This is the piece that bolts a servomotor to its machine and carries the loaded bearing. Datum: the mounting face, with depths toward the motor and angles counter-clockwise from the horizontal, seen from the motor.

Machine side: 142 mm square face, 130 mm centring bore that takes a pilot up to 4 mm high, four M10 screws on a 165 mm circle at 45°.

Motor side: the housing starts at 12 mm, with a 130 mm bore free for 7.5 mm. It is sealed by a 126 x 2 O-ring and has M6 threads on a 151 mm circle at 56° and every 90°. Their heads must lie under the mounting face. A 3 mm dowel stands out 4 mm on a 137 mm circle at 225°.

Inside: a 35 x 80 x 10 shaft seal ending at 11.3 mm, a wave spring 3 mm high, and an 80 mm bearing from 17 to 38 mm that must slide. The bearing pushes sideways with 2,530 N, and 148 N m passes through. We need 2,000 a year.

At 2,000 a year a gravity die pays, and A356 fills the mix of a 12 mm flange and a 5 mm web. Faces that locate something are turned; the web and ribs stay as cast.

The bearing load goes from a hub with a 5 mm wall through the web and eight 4 mm ribs to the flange. The bearing's seat is 80.02 mm across, so the outer ring can slide. Between it and the 80 mm seal pocket stands a lip with a 71 mm bore, which stops the seal on one side and backs the spring on the other.

The pilot is 3.5 mm high and the rear spigot 7 mm. The spigot's groove squeezes the O-ring by 20%. M6 heads sink into 6.5 mm counterbores. Four M6 at about 9 kN each hold 4 × 9,000 × 0.1 × 0.0755 = 272 N m by friction. The dowel hole is 3.2 mm, loose, because the spigot does the centring. Edges that a hand meets are broken by 0.4 mm.

The model, in build123d:

```python
"""Front shield."""

import functools
import math
from build123d import *

FLANGE_T = 12
STOCK = 1.2
DRAFT, CORE_DRAFT = 1, 2
CAST_R = 1.5
FLANGE, FLANGE_R = 142, 10
PILOT_D, PILOT_H, PILOT_BORE = 130, 3.5, 123
MOUNT_CIRCLE, MOUNT_D = 165, 11
TIE_CIRCLE, TIE_ANGLE = 151, 56
TIE_HOLE = 6.6
TIE_HEAD_D = 11
TIE_HEAD_DEPTH = 6.5
RECESS_Z = 1
EDGE_BREAK = 0.4  # on the cut edges that a hand meets
FRONT_WEB, FRONT_HUB_D, FRONT_LIP_D, FRONT_LIP_Z = 5, 90, 71, 12.6
FRONT_RIBS, RIB_T, FRONT_RIB_Z = 8, 4, 30
SPIGOT_BORE, SPIGOT_PLAY, SPIGOT_H, SPIGOT_INSIDE = 130, 0.08, 7, 120
SPIGOT_D = SPIGOT_BORE - SPIGOT_PLAY
RING_D, RING_GROOVE_W, RING_GROOVE_AT = 126.8, 3, 1.8  # the groove squeezes the cord by 20%
LEAD_IN = 0.6
DOWEL_L = 10
DOWEL_CIRCLE = 137
DOWEL_ANGLE = 225
DOWEL_IN = 6
DOWEL_HOLE = 3.2
FRONT_BEARING, FRONT_BEARING_Z = (35, 80, 21), 17  # 6307, floating
FRONT_BEARING_END = FRONT_BEARING_Z + FRONT_BEARING[2]
FLOAT_PLAY = 0.02
WAVE_H = 3
SEAL_D = 80
SEAL_FLOOR = RECESS_Z + 10.3
UP = (Align.CENTER, Align.CENTER, Align.MIN)


def polar(radius, angle):
    return radius * math.cos(math.radians(angle)), radius * math.sin(math.radians(angle))


def lean(height, angle=CORE_DRAFT):
    return height * math.tan(math.radians(angle))


def four(circle, angle):
    return [polar(circle / 2, angle + 90 * k) for k in range(4)]


MOUNTS = four(MOUNT_CIRCLE, 45)
FRONT_TIES = four(TIE_CIRCLE, TIE_ANGLE)
DOWEL_AT = polar(DOWEL_CIRCLE / 2, DOWEL_ANGLE)


def outline(points, plane=Plane.XZ):
    """A polygon; a third number rounds that corner. On Plane.XZ it is half a section, as (radius, z)."""
    with BuildSketch(plane) as figure:
        Polygon(*[p[:2] for p in points], align=None)
        for p in points:
            if len(p) > 2:
                fillet(figure.vertices().sort_by_distance((p[0], p[1], 0))[0], p[2])
    return figure.sketch


def discs(spots, d, z=0):
    with BuildSketch(Plane.XY.offset(z)) as figure:
        with Locations(*spots):
            Circle(d / 2)
    return figure.sketch


def plain_hole(d, depth):
    """A blind dowel hole, from the origin toward -z."""
    with BuildPart() as hole:
        revolve(outline([(0, 0), (d / 2, 0), (d / 2, -depth), (0, -depth - 0.3 * d)]), Axis.Z)
    return hole.part


def spigot_cut(face, way):
    """What the lathe takes off a joint face and its spigot, which points along way."""
    r, far = SPIGOT_D / 2, FLANGE
    steps = [(far, 0), (r, 0), (r, RING_GROOVE_AT), (RING_D / 2, RING_GROOVE_AT), (RING_D / 2, RING_GROOVE_AT + RING_GROOVE_W), (r, RING_GROOVE_AT + RING_GROOVE_W),
             (r, SPIGOT_H - LEAD_IN), (r - LEAD_IN, SPIGOT_H), (SPIGOT_INSIDE / 2 - 1, SPIGOT_H), (SPIGOT_INSIDE / 2 - 1, SPIGOT_H + 2), (far, SPIGOT_H + 2)]
    return outline([(x, face + way * z) for x, z in steps])


def ribs(angles, inner, outer, root, height, width=RIB_T):
    """Drafted radial ribs; a negative height points to the front."""
    with BuildPart() as star:
        with BuildSketch(Plane.XY.offset(root)):
            with Locations(*[Location(polar((inner + outer) / 2, a), a) for a in angles]):
                Rectangle(outer - inner, width)
        extrude(amount=abs(height), dir=(0, 0, math.copysign(1, height)), taper=CORE_DRAFT)
    return star.part


def post(spot, d, start, end, draft=CORE_DRAFT):
    """A drafted boss or core pin: d across at start, thinner at end."""
    with BuildPart() as cone:
        with Locations(Plane((*spot, start), z_dir=(0, 0, end - start))):
            Cone(d / 2, d / 2 - lean(abs(end - start), draft), abs(end - start), align=UP)
    return cone.part


@functools.cache
def front_shield_casting():
    floor, hub_end = RECESS_Z + FRONT_WEB, FRONT_BEARING_END + STOCK
    seat, hub, lip = SEAL_D / 2 - STOCK, FRONT_HUB_D / 2, FRONT_LIP_D / 2
    seal_floor, spring_floor = SEAL_FLOOR - STOCK, FRONT_BEARING_Z - WAVE_H + STOCK
    spigot_top = FLANGE_T + SPIGOT_H + STOCK
    with BuildPart() as casting:
        with BuildSketch(Plane.XY.offset(-STOCK)):
            RectangleRounded(FLANGE, FLANGE, FLANGE_R)
        extrude(amount=FLANGE_T + 2 * STOCK, taper=DRAFT)
        add(post((0, 0), PILOT_D + 3 * STOCK, -STOCK, -PILOT_H - STOCK, 4))
        add(post((0, 0), SPIGOT_BORE + 3 * STOCK, FLANGE_T + STOCK, spigot_top))
        add(post((0, 0), FRONT_HUB_D + 2 * lean(hub_end - floor), floor, hub_end))
        revolve(outline([(0, -PILOT_H - 2), (PILOT_BORE / 2 + lean(2, 8), -PILOT_H - 2), (PILOT_BORE / 2 - lean(PILOT_H + RECESS_Z, 8), RECESS_Z, CAST_R), (0, RECESS_Z)]), Axis.Z, mode=Mode.SUBTRACT)
        revolve(outline([(hub - lean(1), hub_end + 1), (hub + lean(hub_end - floor), floor, CAST_R), (SPIGOT_INSIDE / 2 - lean(spigot_top - floor, 3), floor, CAST_R), (SPIGOT_INSIDE / 2 + lean(hub_end + 1 - spigot_top, 3), hub_end + 1)]), Axis.Z, mode=Mode.SUBTRACT)
        with BuildPart():  # ribs from the hub down to the spigot
            add(ribs([360 / FRONT_RIBS * (k + 0.5) for k in range(FRONT_RIBS)], hub - 2, SPIGOT_INSIDE / 2 + 2, floor - 1, FRONT_RIB_Z - floor + 2))
            revolve(outline([(0, 0), (PILOT_D / 2, 0), (PILOT_D / 2, FLANGE_T + 3), (SPIGOT_INSIDE / 2, FLANGE_T + 3), (hub, FRONT_RIB_Z), (0, FRONT_RIB_Z)]), Axis.Z, mode=Mode.INTERSECT)
        revolve(outline([(0, 0), (seat, 0), (seat - lean(seal_floor, 3), seal_floor), (lip + 0.15, seal_floor), (lip, FRONT_LIP_Z), (lip + 0.15, spring_floor),
                         (seat - lean(hub_end - spring_floor), spring_floor), (seat, hub_end), (0, hub_end)]), Axis.Z, mode=Mode.SUBTRACT)
    return casting.part


pilot, seal, seat = PILOT_D / 2, SEAL_D / 2, (FRONT_BEARING[1] + FLOAT_PLAY) / 2
with BuildPart() as shield:
    add(front_shield_casting())
    revolve(outline([(FLANGE, 0), (pilot, 0), (pilot, LEAD_IN - PILOT_H), (pilot - LEAD_IN, -PILOT_H), (0, -PILOT_H), (0, -PILOT_H - 2), (FLANGE, -PILOT_H - 2)]), Axis.Z, mode=Mode.SUBTRACT)
    revolve(outline([(0, 0), (seal + LEAD_IN, 0), (seal + LEAD_IN, RECESS_Z), (seal, RECESS_Z + LEAD_IN), (seal, SEAL_FLOOR), (0, SEAL_FLOOR)]), Axis.Z, mode=Mode.SUBTRACT)
    revolve(spigot_cut(FLANGE_T, 1), Axis.Z, mode=Mode.SUBTRACT)
    revolve(outline([(0, FRONT_BEARING_Z - WAVE_H), (seat, FRONT_BEARING_Z - WAVE_H), (seat, FRONT_BEARING_END - LEAD_IN), (seat + LEAD_IN, FRONT_BEARING_END),
                     (pilot, FRONT_BEARING_END), (pilot, FRONT_BEARING_END + 2), (0, FRONT_BEARING_END + 2)]), Axis.Z, mode=Mode.SUBTRACT)
    extrude(discs(MOUNTS, MOUNT_D), FLANGE_T, mode=Mode.SUBTRACT)
    extrude(discs(FRONT_TIES, TIE_HOLE), FLANGE_T, mode=Mode.SUBTRACT)
    extrude(discs(FRONT_TIES, TIE_HEAD_D), TIE_HEAD_DEPTH, mode=Mode.SUBTRACT)
    rim, face, back = (shield.faces().filter_by(Plane.XY).filter_by_position(Axis.Z, z - 0.01, z + 0.01).sort_by(SortBy.AREA)[-1] for z in (-PILOT_H, 0, FLANGE_T))
    mouths = (face.edges() + back.edges()).filter_by(GeomType.CIRCLE).filter_by(lambda e: round(2 * e.radius, 2) in (MOUNT_D, TIE_HEAD_D))
    chamfer(face.outer_wire().edges() + back.outer_wire().edges() + mouths + rim.inner_wires()[0].edges(), EDGE_BREAK)
    with Locations((*DOWEL_AT, FLANGE_T)):
        add(plain_hole(DOWEL_HOLE, DOWEL_L - DOWEL_IN + 1), mode=Mode.SUBTRACT)

result = shield.part
```
